- Job: carries one driven wheel of an indoor robot and lets it rise and fall 4° each way.
- Datum: middle of the flat on the wheel's fixed axle. The flat is 32 mm long across the arm and faces up.
- Under the axle a cap pulls up with four M5 screws, 16 mm apart across and 30 mm along.
- Pivot: 8 mm steel pin, 150 mm ahead and 10 mm up, in a fork 30.6 mm wide. The fork's floor lies 12 mm under the pin's axis.
- Spring: its 26 mm round seat stands 42 mm behind the datum and 20 mm up, held by one M4 screw. It presses with 62 N, and 110 N at full rise.
- A 16 mm rubber buffer, centred 35 mm behind the pivot, stops the droop. Its top is 3 mm below datum height.
- The motor's peak torque on the axle is 12 N m.
- 120 a year.

The interfaces lie almost in one line, so a straight bar does the job: 6061-T6, 30 × 20 mm, sawn to 221 mm and milled. Its 30 mm width leaves 0.6 mm in the fork and carries the whole spring seat.

The pivot bore is 10 mm, for two pressed bronze bushes round the 8 mm pin. It leaves 5 mm of metal above and below. The nose ends 15 mm past the pin, so it dips only 1 mm at full swing, with 2 mm free under it. The tail ends 56 mm behind the axle, just past the seat.

Four plain 5.5 mm holes pass the cap's screws, and a blind M4 thread takes the seat. At the screw holes, 12 N m from the motor and 110 N × 42 mm from the spring give about 13 MPa, so stiffness and room set the section, not strength. The flat underside meets the buffer without further work.

CAD program (FreeCAD, mm):

```python
"""Swing arm. Origin over the axle, on the face that bears on its flat."""

import FreeCAD as App
import Part
from FreeCAD import Vector

LEFT = 1
RIGHT = -1
SIDES = (LEFT, RIGHT)
PITCH = {3: 0.5, 4: 0.7, 5: 0.8, 6: 1, 8: 1.25}
CORE = {3: 2.5, 4: 3.3, 5: 4.2, 6: 5, 8: 6.8}
CLEAR = {2.5: 2.9, 3: 3.4, 4: 4.5, 5: 5.5, 6: 6.6, 8: 9}
BREAK = 0.5
THREAD_L = 10
SWING_W = 30
SWING_H = 20
SWING_ENDS = (-165, 56)
SPRING_Y = 42
PIVOT_Y = -150
BUSH_D = 10
CAP_HOLES = (16, 30)


def corners(width, height, x=0, y=0):
    return [(x + i * width / 2, y + j * height / 2) for i in (-1, 1) for j in (-1, 1)]


def rod(diameter, start, end):
    way = end - start
    return Part.makeCylinder(diameter / 2, way.Length, start, way)


def tapped(size, depth, places):
    """Blind tapped holes, drilled three pitches deeper."""
    return [rod(d, place, place - Vector(0, 0, deep)) for place in places for d, deep in ((size, depth), (CORE[size], depth + 3 * PITCH[size]))]


arm = Part.makeBox(SWING_W, SWING_ENDS[1] - SWING_ENDS[0], SWING_H, Vector(-SWING_W / 2, SWING_ENDS[0], 0))
tools = [rod(CLEAR[5], Vector(x, y, 0), Vector(x, y, SWING_H)) for x, y in corners(*CAP_HOLES)]
tools += tapped(4, THREAD_L, [Vector(0, SPRING_Y, SWING_H)])
tools.append(rod(BUSH_D, Vector(-SWING_W / 2, PIVOT_Y, SWING_H / 2), Vector(SWING_W / 2, PIVOT_Y, SWING_H / 2)))
for side in SIDES:
    tools.append(Part.makeCone(BUSH_D / 2 + BREAK, BUSH_D / 2, BREAK, Vector(side * SWING_W / 2, PIVOT_Y, SWING_H / 2), Vector(-side, 0, 0)))
for tool in tools:
    arm = arm.cut(tool)

result = arm.removeSplitter()
Part.show(result)
```
